Inside a rotationally moulded HDPE tank for dirty water, the roof needs propping. A vacuum of up to 12 kPa pulls it down, and a lid has to stay sealed on the hatch in that roof.

Datum: the tank's inner floor, level. The roof's inside slopes up towards the rear at 24°. This post stands ahead of the hatch, one on each side, 75 mm from the centre line, where the roof is 187 mm above the floor. Each holds up about 0.27 × 0.28 m of roof and lid, so some 900 N.

The only way in is the hatch, 380 × 166 mm. Nothing may loosen or leak, and sludge should rinse off. 600 a year.

The post is HDPE, like the tank, so it can be hot-gas welded to floor and roof. That needs no hole through the wall and no metal in the dirty water.

A plain 25 mm rod does the job. It is sawn to length, with the top cut at 24° so that it meets the roof over its whole face; on its axis it is 187 mm high. A round post without ribs gives sludge little to cling to, and it passes easily through the hatch.

The load of 900 N over 491 mm² gives 1.8 MPa, low enough for a plastic that creeps. Buckling, taken with pinned ends and a modulus of 800 MPa, starts at about 4,300 N, nearly five times the load.

A saw cut with a stop and a tilted fence is all the tooling it needs.

The part in build123d (millimetres):

```python
"""Front roof post."""

from build123d import *

ADD = Mode.ADD
Z = Vector(0, 0, 1)
PLAN = Plane.XY
MIDDLE = [(0, 0)]


def tilted(y, z, angle):
    return Plane(Location((0, y, z), (angle, 0, 0)))


SLOPE = tilted(0, 950, 24)  # top of the recovery tank
RECOVERY_WALL = 7
SHELF_Z = 800
ROOF_POST_D = 25
ROOF_POST_Y = (116, 350)
RECOVERY_FLOOR = SHELF_Z + RECOVERY_WALL
ROOF_POST_H = [SLOPE.offset(-RECOVERY_WALL).intersect(Axis((0, y, 0), Z)).Z - RECOVERY_FLOOR for y in ROOF_POST_Y]


def bosses(plane, spots, d, start, end, mode=ADD):
    """A pattern of round bosses between two offsets of a plane."""
    with Locations(*[plane.location * Pos(*p, (start + end) / 2) for p in spots]):
        Cylinder(d / 2, abs(end - start), mode=mode)


height = ROOF_POST_H[0]

with BuildPart() as post:
    bosses(PLAN, MIDDLE, ROOF_POST_D, 0, height + ROOF_POST_D)
    split(bisect_by=Plane((0, 0, height), z_dir=SLOPE.z_dir), keep=Keep.BOTTOM)

result = post.part
```
